- Joins a hand knob to a spring seat, and sets the spring's preload over 6 mm of travel.
- Datum: the knob's front face.
- Knob: 12 mm long behind the datum, M6 thread right through, secured by a 2 mm spring pin across its middle.
- Nut: brass, M6, 14 mm long, fixed in the housing. The knob meets it when turned fully in.
- Other stop: a snap-on ring, 5 mm thick with a 4.9 mm bore, between the nut and a shoulder of this piece. It is fitted last; before that the nut must run right up to the shoulder.
- Ahead of the shoulder: a thrust bearing 5 × 12 × 4 mm, then a seat with a bore 5.2 mm wide and 4 mm deep, both to be centred.
- Loads: spring thrust 561 N; a strong hand against a stop, 2.7 kN.
- Outdoors, touched daily. 2,000 a year.

One turned piece does the work of screw, shoulder and bearing pilot. Its rear end shows and gets wet, so it is stainless; 303 cuts cleanly and runs in the greased brass nut.

Lengths follow from the stack. The nut's 14 mm and 6 mm of travel put the stop ring 20 mm ahead of the knob. There the thread gives way to a neck 4.7 mm in diameter and 5.2 mm long. It is thinner than the thread's core, so the nut can pass over it to the shoulder during assembly.

The neck carries the whole pull when the knob is backed out against its stop: 2,700 N on 17.3 mm² is 156 MPa. The stop ring's friction twists it too: with a coefficient of 0.15 at a mean radius of 4.5 mm that is 1.8 N m, or 88 MPa of shear, and the two together come to 218 MPa. Annealed 303 may yield at 190 MPa, so the bar must be ordered cold-drawn, with a proof stress of at least 400 MPa.

The collar is 12 mm across, like the thrust bearing, and 2 mm thick. Ahead of it a 4.96 mm pilot, 7 mm long, centres the bearing and enters the seat by 3 mm. At the rear, a plain 2 mm tail starts the nut and the knob on the thread. The pin's hole is drilled through knob and screw together.

CAD program (CadQuery, mm):

```python
"""Knob screw."""

import cadquery as cq

LEAD = 0.4  # lead-in of bores, pins and spigots
SLIDE_PLAY = 0.2
RUN = 0.04  # play of the pilot in the thrust bearing
POD_END_WALL = 9
KNOB_TRAVEL = 6  # six turns raise the spring's preload from 3 to 9 mm
THRUST = (5, 12, 4)  # F5-12M: bore, outside, height. With it and the greased brass nut the knob takes 0.10 to 0.21 N m
KNOB_L = 12
SPRING_PIN_D = 2
KNOB_THREAD, KNOB_NECK_D, KNOB_COLLAR_T, KNOB_PILOT_L, KNOB_TAIL_L = 6, 4.7, 2, 7, 2  # the plain tail starts the nut and the knob on the thread
NUT_FLANGE = 2.5
KNOB_CLIP_T = 5
NUT_L = POD_END_WALL + 2 * NUT_FLANGE
CLIP_AT = NUT_L + KNOB_TRAVEL  # along the knob's screw, from the knob
THRUST_AT = CLIP_AT + KNOB_CLIP_T + KNOB_COLLAR_T


def turned(*profile):
    """A solid of revolution about z from its (radius, z) corners."""
    return cq.Workplane("XZ").polyline(profile).close().revolve(360, (0, 0, 0), (0, 1, 0))


def knob_screw_profiles():
    """The screw's two halves, each from its end to the collar: the tail, thread and neck; and the thrust bearing's pilot."""
    r, neck, collar, pilot = KNOB_THREAD / 2, KNOB_NECK_D / 2, THRUST[1] / 2, (THRUST[0] - RUN) / 2
    tail, start, end, tip = KNOB_TAIL_L - KNOB_L, CLIP_AT - SLIDE_PLAY, CLIP_AT + KNOB_CLIP_T, THRUST_AT + KNOB_PILOT_L
    rear = [(neck - LEAD, -KNOB_L), (neck, LEAD - KNOB_L), (neck, tail), (r, tail + r - neck), (r, start), (neck, start), (neck, end), (collar, end)]
    return rear, [(pilot - LEAD, tip), (pilot, tip - LEAD), (pilot, THRUST_AT), (collar, THRUST_AT)]


KNOB_PIN_HOLE = cq.Plane(origin=(0, 0, -KNOB_L / 2), xDir=(0, 1, 0), normal=(1, 0, 0))

rear, front = knob_screw_profiles()
screw = turned((0, -KNOB_L), *rear, *front[::-1], (0, front[0][1]))
pin_hole = cq.Workplane(KNOB_PIN_HOLE).circle(SPRING_PIN_D / 2).extrude(KNOB_THREAD, both=True)

result = screw.cut(pin_hole)
```
